Each end of a wound stator needs a piece that carries the wire round the poles and keeps it off the iron: two a motor, 12,000 a year, the same piece at both ends. Heights are from the stack's end face, angles from one pole.

- Stack: twelve poles 9 mm wide, running from their shoes at 35 mm radius to yoke flats at 44 mm. Three 2 mm holes at 46.5 mm radius, at 0, 150 and 210°.
- Slot liners: 0.5 mm film against the poles, shoes and yoke flats, standing 3.7 mm out of the stack.
- Winding: 0.95 mm wire under tension, between 36 and 43.4 mm radius, building up to 5.2 mm; 325 V, 105 °C. Keep 4 mm of surface path to the iron.
- At one end, a 1.6 mm circuit board lies above the coils. It has 1.5 mm holes at 34 mm radius, at 0 and 240°, and solder tails 1.6 mm long underneath.
- The cavity round it is 95.5 mm across up to a height of 12.5 mm, then 92 mm across up to 19 mm.

The wire pulls hard on a thin insulating shape full of detail, and 12,000 a year pay for a mould: glass-filled PA6, flame-retardant grade, parted at the face on the stack.

A bar 4 mm high lies over each pole, so the wire turns 4 mm above the iron. Beside the bars the slot liners keep the surface path: 0.5 mm over their edge and 3.7 mm down behind them make 4.2 mm. The bars are hollow underneath, with side walls of about 1.3 mm, to keep the sections even. On them the coils reach 9.2 mm above the stack. The bars' two long top edges are rounded to 1 mm, because a sharp edge of glass-filled plastic can cut the enamel of a wire pulled round it; the walls stay at 1.3 mm. The rounding starts 3 mm above the iron, but the liners' edges, at 3.7 mm, hold the wire off its lower part. The wire meets the bar 1.3 mm up the curve, so 3 and 1.3 mm leave 4.3 mm of surface path there. A 12 mm rim outside and a 12 mm flange on each shoe keep the wire in its place and out of the bore.

Every second flange rises another 2.2 mm as a land for the board, which clears the 1.6 mm solder tails. Two 1.4 mm pegs locate the board.

Three 1.8 mm pegs go into the stack. Their uneven spacing allows one position only, and it is symmetrical about the pole at 0°, so the piece also fits the other end.

The part in CadQuery (millimetres):

```python
"""End insulator. z = 0 lies on the stack, and a pole on +x."""

import math
import cadquery as cq

DRAFT = 1
POLES, FIRST_POLE = 12, 225
POLE_W = 9
SHOE_BACK, YOKE_FLAT = 35, 44
STACK_HOLE_R = 46.5
STACK_HOLE_ANGLES = (0, 150, 210)  # uneven, so that the insulators fit one way only
INSULATOR_OD, INSULATOR_H = 95, 12
INSULATOR_WEB_T, INSULATOR_WALL = 2, 1.3
INSULATOR_BAR_H, INSULATOR_BAR_R = 4, 1  # round, to spare the wire's enamel
INSULATOR_FLANGE_W, INSULATOR_FLANGE_T = 13, 1.8
INSULATOR_PLAY = 0.1
PEG_D, PEG_H = 1.8, 3
LAND_W, LAND_H = 4, 2.2  # carry the connection board, with room for its solder joints
BOARD_PEG_D = 1.4
BOARD_PEG_R, BOARD_PEG_ANGLES = 34, (105, 225)
BOARD_T = 1.6


def polar(radius, angle):
    return radius * math.cos(math.radians(angle)), radius * math.sin(math.radians(angle))


def slope(angle):
    return math.tan(math.radians(angle))


def rim_corners(flat_r):
    """Corners of a polygon with a flat towards each pole."""
    corner_r = flat_r / math.cos(math.pi / POLES)
    return [polar(corner_r, (i + 0.5) * 360 / POLES) for i in range(POLES)]


rim_in, flange_back = YOKE_FLAT + INSULATOR_PLAY, SHOE_BACK - INSULATOR_PLAY
bar_r, bar_l, bar_w = (flange_back + rim_in) / 2, rim_in - flange_back, POLE_W - 2 * INSULATOR_PLAY
flange_r = flange_back - INSULATOR_FLANGE_T / 2
# A bar along x, with its two long top edges rounded
bar_top_w = bar_w - 2 * INSULATOR_BAR_H * slope(0.5)
bar = (
    cq.Workplane("YZ")
    .polyline([
        (-bar_w / 2, 0),
        (bar_w / 2, 0),
        (bar_top_w / 2, INSULATOR_BAR_H),
        (-bar_top_w / 2, INSULATOR_BAR_H),
    ])
    .close()
    .extrude((bar_l + 1) / 2, both=True)
    .edges("|X").edges(">Z")
    .fillet(INSULATOR_BAR_R)
)
bar_hollow = (
    cq.Workplane("XY")
    .placeSketch(cq.Sketch().rect(bar_l - 1, bar_w - 2 * INSULATOR_WALL).vertices().fillet(0.8))
    .extrude(INSULATOR_BAR_H - INSULATOR_WALL - 0.3, taper=DRAFT)
)
bar_places = cq.Workplane("XY").polarArray(bar_r, 0, 360, POLES)

rim = (
    cq.Workplane("XY")
    .polyline(rim_corners(rim_in + INSULATOR_WALL + 0.1))
    .close()
    .extrude(INSULATOR_H, taper=0.5)
)
rim_opening = (
    cq.Workplane("XY")
    .polyline(rim_corners(rim_in))
    .close()
    .workplane(offset=INSULATOR_H)
    .polyline(rim_corners(rim_in + INSULATOR_H * slope(0.5)))
    .close()
    .loft(ruled=True)
)
insulator = (
    cq.Workplane("XY")
    .circle(INSULATOR_OD / 2)
    .extrude(INSULATOR_WEB_T)
    .union(rim)
    .cut(rim_opening)
)
# The wire turns over these bars, which are hollow underneath
insulator = insulator.union(bar_places.eachpoint(lambda loc: bar.val().moved(loc)))
insulator = insulator.cut(bar_places.eachpoint(lambda loc: bar_hollow.val().moved(loc)))
# A flange on each shoe keeps the coil out of the bore, and every second one carries the connection board
flanges = (
    cq.Workplane("XY")
    .polarArray(flange_r, 0, 360, POLES)
    .rect(INSULATOR_FLANGE_T, INSULATOR_FLANGE_W)
    .extrude(INSULATOR_H, taper=0.5)
)
lands = (
    cq.Workplane("XY", origin=(0, 0, INSULATOR_H))
    .polarArray(flange_r, 0, 360, POLES // 2)
    .rect(INSULATOR_FLANGE_T - 2 * INSULATOR_H * slope(0.5), LAND_W)
    .extrude(LAND_H, taper=0.5)
)
stack_pegs = (
    cq.Workplane("XY")
    .pushPoints([polar(STACK_HOLE_R, a) for a in STACK_HOLE_ANGLES])
    .circle(PEG_D / 2)
    .extrude(-PEG_H)
)
board_pegs = (
    cq.Workplane("XY", origin=(0, 0, INSULATOR_H + LAND_H))
    .pushPoints([polar(BOARD_PEG_R, a - FIRST_POLE) for a in BOARD_PEG_ANGLES])
    .circle(BOARD_PEG_D / 2)
    .extrude(BOARD_T + 0.8)
)
insulator = insulator.union(flanges).union(lands).union(stack_pegs).union(board_pegs)

result = insulator
```
